Six oil pumps stand side by side on the part I need, between two uprights on top of a filling machine. Quantity is 200 a year.

Across, measure from the middle. The uprights' inner faces are at ±300 mm. The uprights are screwed to the part's ends first, and then go on the machine with it. The pumps' centre lines are at −224, −158, −92, −26, 40 and 106 mm.

Front to back, measure from the pumps' front screws. Each pump base is flat and 57 mm wide, with M5 threads at 0 and 34 mm. The uprights have 5.5 mm holes at 10 and 28 mm, all at one height.

A pump weighs about 2.6 kg, with its centre of mass 5 mm ahead of its front screw. Someone may push or pull the pumps with 150 N, 43 mm above their base. The tops and sides of the pumps are crowded, so a pump must come off with its screws reached from underneath. Oil drips are likely.

Flat pump bases and a 600 mm gap call for a plain flat shelf: 600 × 80 × 10 mm, milled from 6061 and anodised against oil and handling.

Pumps and shelf weigh about 165 N. Taken as simply supported, with the pumps where they stand, the shelf bends most under the fourth pump from the left: 15 N m from the pumps and 0.9 N m from its own weight, or about 15 MPa across a pair of counterbores. It would sag about 1.25 mm. The screwed-down pump bases stiffen it, and the dose does not depend on its being flat.

Each pump has two M5 screws from below, with their heads sunk 5.5 mm. With those two out, the pump lifts off upward.

The ends have two M5 threads each, 18 mm apart at half thickness. Pump overhang and a forward pull make about 11 N m. With the pull on the leftmost pump, the left end takes about 8.4 N m of that, so each screw there sees some 470 N. The threads are 13 mm deep. The ends are drilled in a jig, because both rows must match the uprights' height.

CAD program (FreeCAD, mm):

```python
"""Shelf. The origin is the middle of its top face, 32 mm behind the pumps' front screws; y runs rearward."""

import FreeCAD as App
import Part
from FreeCAD import Vector

DOWN = (0, 0, -1)
SIDES = (-1, 1)
PITCH = {3: 0.5, 4: 0.7, 5: 0.8, 6: 1, 8: 1.25, 10: 1.5, 12: 1.75}
CORE = {3: 2.5, 4: 3.3, 5: 4.2, 6: 5, 8: 6.8, 10: 8.5, 12: 10.2}
CLEARANCE = {3: 3.4, 4: 4.5, 5: 5.5, 6: 6.6, 8: 9, 10: 11, 12: 13.5}
COUNTERBORE = {3: 6.5, 4: 8, 5: 10, 6: 11}
WIDTH = 650
TUBE = 40
LEG_X = (WIDTH - TUBE) / 2
HEADS = 6
RISER_T = 10
SHELF_Y = 425
SHELF_D = 80
SHELF_T = 10
SHELF_L = 2 * LEG_X - RISER_T
SHELF_SCREW_Y = (403, 421)
PUMP_FIRST = -224
PUMP_PITCH = 66
PUMP_Y = 335
PUMP_BOLT_Y = (58, 92)


def level(pairs, z):
    """Points of a hole pattern on a level face."""
    return [(x, y, z) for x, y in pairs]


def drill(body, points, way, d, depth):
    return body.cut([Part.makeCylinder(d / 2, depth, Vector(*point), -Vector(*way)) for point in points])


def tap_blind(body, points, way, m, depth):
    body = drill(body, points, way, m, depth)
    return drill(body, points, way, CORE[m], depth + 2 * PITCH[m])


def counterbore(body, points, way, m, sink, depth):
    body = drill(body, points, way, CLEARANCE[m], depth)
    return drill(body, points, way, COUNTERBORE[m], sink)


PUMP_X = [PUMP_FIRST + k * PUMP_PITCH for k in range(HEADS)]
PUMP_BOLTS = [(x, PUMP_Y + y - SHELF_Y) for x in PUMP_X for y in PUMP_BOLT_Y]

shelf = Part.makeBox(SHELF_L, SHELF_D, SHELF_T, Vector(-SHELF_L / 2, -SHELF_D / 2, -SHELF_T))
shelf = counterbore(shelf, level(PUMP_BOLTS, -SHELF_T), DOWN, 5, 5.5, SHELF_T)
for side in SIDES:
    points = [(side * SHELF_L / 2, y - SHELF_Y, -SHELF_T / 2) for y in SHELF_SCREW_Y]
    shelf = tap_blind(shelf, points, (side, 0, 0), 5, 13)

result = shelf
Part.show(result)
```
